The rear end of a motor spindle's housing needs closing, and the same piece must support the shaft's rear bearings. Take the housing's rear face as datum, in mm.

The housing is 143 across, with a 116 bore and six M5 holes on a 126 circle, the first level with the axis. Two bearings, 55 across, lie side by side from the datum to 26 forward. The warm shaft pushes them about 0.2 rearward, so their outer rings must slide. The motor's end turns begin 32 forward, and its leads lie just behind them, centred on circles of 86 and more.

A seal cap 83 across seats 6 behind the datum. It has a 5 long spigot that enters the bearing bore, and four M4 screws on a 66 circle at 45°.

Grinding adds about 40 N across the bearings. Coolant must not get in at the housing joint. Yearly need: 200.

Sliding bearings want a plain bore, so it runs straight through at 55.02 mm with no shoulder. A boss 68 mm across carries it 27 mm forward, past the end of the bearing pair and 5 mm short of the end turns.

The piece is turned from a sawn GJL-300 blank, which needs no pattern. A 116 mm register, 7 mm long with 0.025 mm of play, centres it in the housing. The register's groove leaves 1.15 mm of room for a 1.5 mm O-ring cord, a squeeze of 23%.

The rim is 140 mm across and 6 mm thick, and countersunk screws lie flush in it. The M4 holes for the cap are drilled 13.6 mm deep with their points, just more than the 13 mm web. The boss therefore starts at 80 mm and tapers to 68 mm, which keeps metal behind the drill points.

The part in build123d (millimetres):

```python
"""Rear cover. Z runs forward from its outer face, so the housing's rear face lies at z = 6."""

from math import radians, tan
from build123d import *

EDGE = 0.5  # broken edges
POINT = tan(radians(20)) / 2  # length of a 140 degree drill point, in diameters
SLIDE = 0.02
GROUND_PLAY = 0.025
M4 = (4, 0.7, 3.3)
OD = 55
GROOVE_W = 2.15
GROOVE_DEPTH = 1.15
GROOVE_AT = 1.5
RELIEF_W, RELIEF_DEPTH = 2, 0.3  # grinding reliefs
COVER_D, COVER_T = 140, 6
REGISTER_D, REGISTER_L, COVER_CIRCLE, SINK_D, BOSS_D, BOSS_L = 116, 7, 126, 11.2, 68, 33
SCREWS = 6
SCREW_HOLE = 5.5
CAP_CIRCLE = 66
CAP_SCREWS = 4
CAP_ANGLE = 45
CAP_TAP = 10


def corner(d, z, way, size=EDGE):
    """Chamfer of an outside diameter that begins (way 1) or ends (way -1) at z."""
    return [(d - 2 * size, z), (d, z + way * size)][::way]


def mouth(d, z, way, size=EDGE, length=None):
    """Chamfer of a bore that begins (way 1) or ends (way -1) at z."""
    return [(d + 2 * size, z), (d, z + way * (length or size))][::way]


def groove(d, z, width=RELIEF_W, depth=RELIEF_DEPTH):
    """Section of a groove in the diameter d; in a bore the depth is negative."""
    return [(d, z), (d - 2 * depth, z), (d - 2 * depth, z + width), (d, z + width)]


def o_ring_groove(d, shoulder):
    return groove(d, shoulder + GROOVE_AT, GROOVE_W, GROOVE_DEPTH)


def turned(outside, inside=(), grooves=()):
    with BuildPart() as body:
        with BuildSketch(Plane.XZ):
            Polygon(*[(d / 2, z) for d, z in [*outside, *inside[::-1]]], align=None)
            for section in grooves:
                Polygon(*[(d / 2, z) for d, z in section], align=None, mode=Mode.SUBTRACT)
        revolve(axis=Axis.Z)
    return body.part


def drilled(*steps):
    """A hole along +Z in steps of (diameter, depth), which ends in the drill's point."""
    starts = [0, *(depth for _, depth in steps)]
    walls = [point for (d, depth), start in zip(steps, starts) for point in ((d, start), (d, depth))]
    return turned([(0, 0), *walls, (0, starts[-1] + POINT * steps[-1][0])])


def core_depth(thread, depth):
    return round(depth + 3 * thread[1] + 0.5)


def tapped(thread, depth):
    return drilled((thread[0], depth), (thread[2], core_depth(thread, depth)))


def back(z):
    """A face at z, +Z into the piece."""
    return Pos(0, 0, z) * Rot(180, 0, 0)


COVER_WEB = COVER_T + REGISTER_L
COVER_OUTSIDE = [*corner(COVER_D, 0, 1), *corner(COVER_D, COVER_T, -1), (REGISTER_D - GROUND_PLAY, COVER_T), *corner(REGISTER_D - GROUND_PLAY, COVER_WEB, -1),
                 (BOSS_D + 12, COVER_WEB), (BOSS_D, COVER_WEB + 6), *corner(BOSS_D, BOSS_L, -1)]
COVER_INSIDE = [*mouth(OD + SLIDE, 0, 1, length=1), *mouth(OD + SLIDE, BOSS_L, -1)]
COVER_GROOVE = o_ring_groove(REGISTER_D, COVER_T)

with BuildPart() as cover:
    add(turned(COVER_OUTSIDE, COVER_INSIDE, [COVER_GROOVE]))
    with Locations(back(0)), PolarLocations(COVER_CIRCLE / 2, SCREWS):
        CounterSinkHole(SCREW_HOLE / 2, SINK_D / 2, counter_sink_angle=90)
    with PolarLocations(CAP_CIRCLE / 2, CAP_SCREWS, CAP_ANGLE):
        add(tapped(M4, CAP_TAP), mode=Mode.SUBTRACT)

result = cover.part
```
